800 a year of a small link that bends a prosthetic finger's middle joint as its knuckle turns. Put the origin on the rear pin and X toward the front pin; both are 2.5 mm hardened pins, 38.97 mm apart. Each end works in a slot 2.7 mm wide.

The finger's return spring lies round the link: 7 mm outside, 0.6 mm wire, up to 9.4 N. It needs a seat on the link at X 26 and must stay straight between there and X 5.7.

A third pin, 3 mm thick, swings past on a radius of 5.1 mm round the front pin. With the finger open it comes closest, at X 35.0, Y -3.17; from there it moves forward, and beyond the front pin.

The pull reaches 440 N when a load bends the open fingertip back. The joint is open to sweat and dust and gets a little grease.

It is a flat piece with two accurate holes, so it is cut by laser from 2.5 mm nickel silver, and both eyes are reamed to 2.54 mm in one jig. The alloy resists sweat without a coating and runs well on hardened pins. At 2.5 mm it has 0.1 mm to each side of the slots.

The shank is 4.6 mm wide. Its diagonal is 5.2 mm, so it fits the spring's 5.8 mm bore and keeps the coils straight. At X 26 two shoulders step out to 3.6 mm each side and seat the spring over its full diameter.

In front of them the lower edge is hollowed to Y -1.45, which leaves 0.2 mm to the swinging pin where it comes closest. The section there is still 3.75 mm wide. With the pull slightly off its middle, 440 N makes about 80 MPa.

The eyes are 4.6 mm round: 440 N over 2 x 1.03 x 2.5 mm is 85 MPa, which this alloy bears with room to spare.

The part in CadQuery (millimetres):

```python
"""Coupling link. Its shank guides the return spring, which presses on its two shoulders; it is hollowed where it passes the middle pin."""

import math
import cadquery as cq

FIRST_LONG = 40
MIDDLE_OPEN = 14.5
LINK_PIN_D = 2.5
RUNNING = 0.04
ANCHOR = (6, -38)
HORN = (5.1, 41)
LINK_THICK = 2.5
SPRING_SHOULDER = (26, 3.6)


def polar(r, angle):
    return cq.Vector(r * math.cos(math.radians(angle)), r * math.sin(math.radians(angle)))


def on_wheel(wheel, angle):
    x, y, r = wheel
    return x + r * math.cos(angle), y + r * math.sin(angle)


def belt(*wheels):
    """The outline inside a belt that runs anticlockwise round wheels (x, y, r); it passes inside a wheel whose r is negative."""
    ahead = wheels[1:] + wheels[:1]
    normals = [math.atan2(by - ay, bx - ax) - math.acos((ra - rb) / math.hypot(bx - ax, by - ay))
               for (ax, ay, ra), (bx, by, rb) in zip(wheels, ahead)]
    outline = cq.Workplane("XY").moveTo(*on_wheel(wheels[0], normals[-1]))
    for a, b, before, after in zip(wheels, ahead, normals[-1:] + normals, normals):
        side = math.copysign(1, a[2])
        turn = side * (((after - before) * side) % math.tau)
        outline = outline.threePointArc(on_wheel(a, before + turn / 2), on_wheel(a, after)).lineTo(*on_wheel(b, after))
    return outline.close()


COUPLER_LONG = (cq.Vector(FIRST_LONG, 0) + polar(HORN[0], HORN[1] + MIDDLE_OPEN) - polar(*ANCHOR)).Length

(x, out), r = SPRING_SHOULDER, 2.3
link = (
    belt((0, 0, r), (x - 0.2, -r - 0.2, -0.2), (x + 0.3, 0.3 - out, 0.3), (x + 0.7, 0.5 - out, 0.5), (x + 2.3, -2.8, -1), (COUPLER_LONG - 4.2, -5.45, -4), (COUPLER_LONG, 0, r),
         (x + 5, r + 6, -6), (x + 0.5, out - 0.6, 0.6), (x + 0.3, out - 0.3, 0.3), (x - 0.2, r + 0.2, -0.2))
    .pushPoints([(0, 0), (COUPLER_LONG, 0)])
    .circle((LINK_PIN_D + RUNNING) / 2)
    .extrude(LINK_THICK / 2, both=True)
)

result = link
```
